In a linear slide, all thrust of the screw, 300 N at work and 1,260 N at motor stall in either direction, passes through one 8 x 22 x 11 mm bearing into the bed, and this piece holds that bearing and one end of a snap-on cover. With heights from the bed's underside and lengths from its motor end, the seat is at 12 mm, 29.4 mm wide, with 4 mm dowels at 6.5 and 37.5 mm and M5 threads at 15 and 26 mm on the centre line; walls 36 mm wide overall rise to 44 mm, and the screw axis is at 42.5 mm. The bearing's motor-side face lies at 34 mm, where a 13 mm locknut reaches its 12 mm inner ring; a 20 mm coupling fills 0.5 to 25.5 mm, and a cap with four M3 screws on 22 x 16 mm closes the other side. The cover is 48 mm wide inside, its inner top at 58.5 mm, with ribs 42.2 mm apart at 53 mm; 1,500 a year.

Thrust acts 30.5 mm above the seat, so the block needs length along it. It is an angle, with a foot 42 mm long and 11 mm thick under the coupling. At 4.5 N m the M5 screws clamp with about 4,500 N each, and the block tips only at 4,500 x (14.2 + 25.2) / 30.5 = 5,800 N.

It is sawn from an extruded 6061-T6 angle, which saves cutting the corner from solid. The foot is milled first and is the datum for the bearing seat.

The upright is 10 mm thick. The bearing enters from the cap's side, 8.5 mm deep, against a 1.5 mm shoulder. The 15 mm hole there touches only the outer ring and lets the locknut in.

One dowel hole is round and the other a slot. Above the walls, with a 0.5 mm gap, the head widens to 47.6 mm ears that centre the cover, then a neck and a 43 mm brow that hold its ribs.

The model, in CadQuery:

```python
"""Bearing block. Origin in the face toward the coupling, at the level of the base's underside."""

import math
import cadquery as cq

AXIS_Z = 42.5  # screw axis above the underside
LEAD_IN = 0.3  # chamfer at bores and seats
PROFILE_R = 0.4  # least radius of an extrusion
CORNER_R = 2.6  # inside corners of milled outlines
M3 = 3
M3_CORE = 2.5
M5_CLEAR = 5.5
DRILL_POINT = 118
BLOCK_DOWEL = (4, 12, 6)
DOWEL_PLAY = 0.02
DOWEL_SLOT = 1
DOWEL_ROOM, REAM_STOCK = 0.5, 0.2  # beyond a dowel's end, and again beyond the reamer's; what the drill leaves
BASE_H = 44
SEAT_Z = 12  # milled plane under rail and bearing block
SEAT_W = 29.4
HEAD_Z, HEAD_TOP_W, HEAD_R = 58.5, 41.4, 0.8
BROW_W, BROW_Z = 43, 53.7  # the cover's ribs snap under it
NECK_W, NECK_Z, NECK_R = 39.8, 51.3, 2.1  # to the corners, before they are rounded
EAR_W, EAR_Z, EAR_R = 47.6, 49.5, 1.5  # the skirts hang 0.2 clear of the ears
BLOCK_X, BLOCK_T = -32.5, 10  # its face toward the coupling
FOOT_L, FOOT_T, FOOT_R = 42, 11, 2
BLOCK_SCREW_X, BLOCK_DOWEL_X = (-26, -15), (-37.5, -6.5)  # from the base's motor end; the screws take 4.5 N m
BLOCK_PLAY, EAR_GAP = 0.4, 0.5
BLOCK_SHOULDER, BLOCK_HOLE = 1.5, 15  # bears on the outer ring only
FIXED_BEARING = (8, 22, 11)  # 30/8-2RS, two rows in angular contact, sealed on both sides
CAP_HOLES = (22, 16)
CAP_THREAD, CAP_DRILL = 6.5, 7.5
FOOT_TOP_Z = SEAT_Z + FOOT_T
BLOCK_W = SEAT_W - BLOCK_PLAY
BLOCK_SEAT_DEPTH = BLOCK_T - BLOCK_SHOULDER


def point_length(diameter):
    return diameter / 2 / math.tan(math.radians(DRILL_POINT / 2))


def blind_hole(*steps):
    """A hole from z = 0 down, as (diameter, depth) steps, that ends in the drill's point."""
    corners, top = [(0, 0)], 0
    for diameter, depth in steps:
        corners += [(diameter / 2, -top), (diameter / 2, -depth)]
        top = depth
    corners.append((0, -top - point_length(steps[-1][0])))
    return cq.Workplane("XZ").polyline(corners).close().revolve(360, (0, 0), (0, 1)).val()


def seat_depth(dowel):
    """How deep the piece that sits on a dowel is reamed or slotted."""
    return dowel[2] + DOWEL_ROOM


def both_sides(half):
    """The corners (y, z, radius) of a symmetric outline, from those of its +y half."""
    return half + [(-y, z, r) for y, z, r in reversed(half)]


def rounded_outline(corners):
    """A face through corners (u, v, radius)."""
    points = [(u, v) for u, v, _ in corners]
    outline = cq.Sketch().polygon(points + points[:1])
    for u, v, radius in corners:
        if radius:
            outline = outline.reset().vertices(cq.NearestToPointSelector((u, v, 0))).fillet(radius)
    return outline.reset()


def head_corners():
    """From the ear up: the neck that takes the cover's rib, the brow that holds it, and the ramp that leads it in."""
    return [(EAR_W / 2, EAR_Z, EAR_R), (NECK_W / 2, NECK_Z, NECK_R), (BROW_W / 2, BROW_Z, HEAD_R), (HEAD_TOP_W / 2, HEAD_Z, HEAD_R)]


def block_corners():
    ear_z = BASE_H + EAR_GAP
    return both_sides([(BLOCK_W / 2, SEAT_Z, 0), (BLOCK_W / 2, ear_z, CORNER_R), (EAR_W / 2, ear_z, PROFILE_R), *head_corners()])


def angle_corners():
    """The corners (z, x, radius) of the block's side view."""
    heel, toe = -BLOCK_T, FOOT_L - BLOCK_T
    return [(SEAT_Z, heel, 0), (HEAD_Z, heel, 0), (HEAD_Z, 0, 0), (FOOT_TOP_Z, 0, FOOT_R), (FOOT_TOP_Z, toe, 0), (SEAT_Z, toe, 0)]


cap_hole = blind_hole((M3, CAP_THREAD), (M3_CORE, CAP_DRILL))
front = cq.Workplane("YZ").placeSketch(rounded_outline(block_corners())).extrude(FOOT_L, both=True)
block = (
    cq.Workplane("ZX")
    .placeSketch(rounded_outline(angle_corners()))
    .extrude(EAR_W, both=True)
    .intersect(front)
    .edges("<X or <Z")
    .chamfer(LEAD_IN)
)

# bearing seat and cap screws, from the face toward the coupling
block = (
    block.copyWorkplane(cq.Workplane("ZY", origin=(-BLOCK_T, 0, AXIS_Z)))
    .pushPoints([(0, 0)])
    .cboreHole(BLOCK_HOLE, FIXED_BEARING[1], BLOCK_SEAT_DEPTH)
    .faces("<X")
    .edges(cq.selectors.RadiusNthSelector(-1))
    .chamfer(LEAD_IN)
    .rarray(CAP_HOLES[1], CAP_HOLES[0], 2, 2)
    .cutEach(lambda loc: cap_hole.moved(loc), True)
)

# screws through the foot
block = (
    block.copyWorkplane(cq.Workplane("XY", origin=(0, 0, FOOT_TOP_Z)))
    .pushPoints([(x - BLOCK_X, 0) for x in BLOCK_SCREW_X])
    .hole(M5_CLEAR, FOOT_T)
)

# dowel seats in the underside: a round hole and a slot, each with its lead-in
dowel_bore = BLOCK_DOWEL[0] + DOWEL_PLAY
dowel_depth = seat_depth(BLOCK_DOWEL)
dowel_hole = blind_hole((dowel_bore, dowel_depth), (BLOCK_DOWEL[0] - REAM_STOCK, dowel_depth + DOWEL_ROOM))
hole_x, slot_x = [x - BLOCK_X for x in BLOCK_DOWEL_X]
underside = cq.Plane(origin=(0, 0, SEAT_Z), xDir=(1, 0, 0), normal=(0, 0, -1))
block = (
    block.copyWorkplane(cq.Workplane(underside))
    .pushPoints([(hole_x, 0)])
    .cutEach(lambda loc: dowel_hole.moved(loc), True)
    .pushPoints([(slot_x, 0)])
    .slot2D(DOWEL_SLOT + dowel_bore, dowel_bore)
    .cutBlind(-dowel_depth)
    .faces("<Z")
    .edges()
    .filter(
        lambda e: abs(e.Center().y) < BLOCK_DOWEL[0]
        and min(abs(e.Center().x - hole_x), abs(e.Center().x - slot_x)) < BLOCK_DOWEL[0]
    )
    .chamfer(LEAD_IN)
)

result = block
```
